- Every wire from a cassette elevator to its tool goes through one 25-pin D-sub plug under the deck's rear edge. This part holds that plug.
- Datum: deck underside and rear edge, in line with the plug's middle.
- Plug: faces the rear, axis 19 below the deck, its flange seated level with the deck's edge. Body 39.5 x 10, reaching 14 forward; flange 53 x 12.6; two M3 posts 47.04 apart, with nuts behind.
- Deck: two M4 threads, 24 either side of the middle, 13 ahead of the edge, screwed from below.
- Load: plugging and unplugging by hand; allow 100 N either way.
- 120 a year, indoors.

A right angle of 2 mm 5052-H32 does it: a 20 mm tab under the deck and a face 30 mm deep, flush with the deck's edge.

The face has a 41 x 11.4 mm opening for the plug's body and two 3.2 mm holes for its posts. About 5 mm of sheet remains below the opening. The post holes are drilled after bending, so the bend's tolerance doesn't shift them.

At 62 mm wide, the bracket reaches past both the plug's flange and the deck screws. The screws lie outside the plug's body, so a key reaches them with the plug in place.

Pushing the plug home bends the sheet near the corner: 100 N x 18 mm / (62 x 2² / 6) = 44 MPa, far below what this alloy bears. The bend has an inner radius of 2 mm.

The model, in build123d:

```python
"""Plug bracket. Origin: on the deck's underside, in line with the plug, level with the deck's front edge."""

from build123d import *

CLEAR = {3: 3.4, 4: 4.5, 5: 5.5, 6: 6.6}  # ISO 273 medium
DECK_Z = 157
DECK_T = 12
DECK_L = 230
UNDER_DECK = DECK_Z - DECK_T
PLUG_X, PLUG_Z, PLUG_POSTS, PLUG_CUTOUT = -35, 126, 47.04, (41, 11.4)  # D-sub shell size B
JACK_POST_HOLE = 3.2
PLUG_BRACKET_W, PLUG_BRACKET_TAB, PLUG_BRACKET_H, PLUG_BRACKET_T = 62, 20, 30, 2
PLUG_BRACKET_SCREWS = [(PLUG_X - 24, 217), (PLUG_X + 24, 217)]
DOWN = (Align.CENTER, Align.CENTER, Align.MAX)
Y = Vector(0, 1, 0)


def plain_hole(d, depth):
    Cylinder(d / 2, depth, align=DOWN, mode=Mode.SUBTRACT)


def angle_section(points, t):
    """The section of sheet t thick along a line of corner points, bent to an inner radius of t."""
    with BuildSketch() as section:
        with BuildLine():
            FilletPolyline(*points, radius=1.5 * t)
        trace(line_width=t)
    return section.sketch


PLUG_BRACKET_LINE = [(DECK_L - PLUG_BRACKET_TAB, -PLUG_BRACKET_T / 2), (DECK_L - PLUG_BRACKET_T / 2, -PLUG_BRACKET_T / 2), (DECK_L - PLUG_BRACKET_T / 2, -PLUG_BRACKET_H)]

with BuildPart() as bracket:
    with BuildSketch(Plane.YZ):
        add(angle_section(PLUG_BRACKET_LINE, PLUG_BRACKET_T))
    extrude(amount=PLUG_BRACKET_W / 2, both=True)
    with BuildSketch(Plane.XZ.offset(-DECK_L)):
        with Locations((0, PLUG_Z - UNDER_DECK)):
            RectangleRounded(*PLUG_CUTOUT, 3)
            with GridLocations(PLUG_POSTS, 1, 2, 1):
                Circle(JACK_POST_HOLE / 2)
    extrude(amount=PLUG_BRACKET_T, dir=-Y, mode=Mode.SUBTRACT)
    with Locations(*[(x - PLUG_X, y) for x, y in PLUG_BRACKET_SCREWS]):
        plain_hole(CLEAR[4], PLUG_BRACKET_T)

result = bracket.part
```
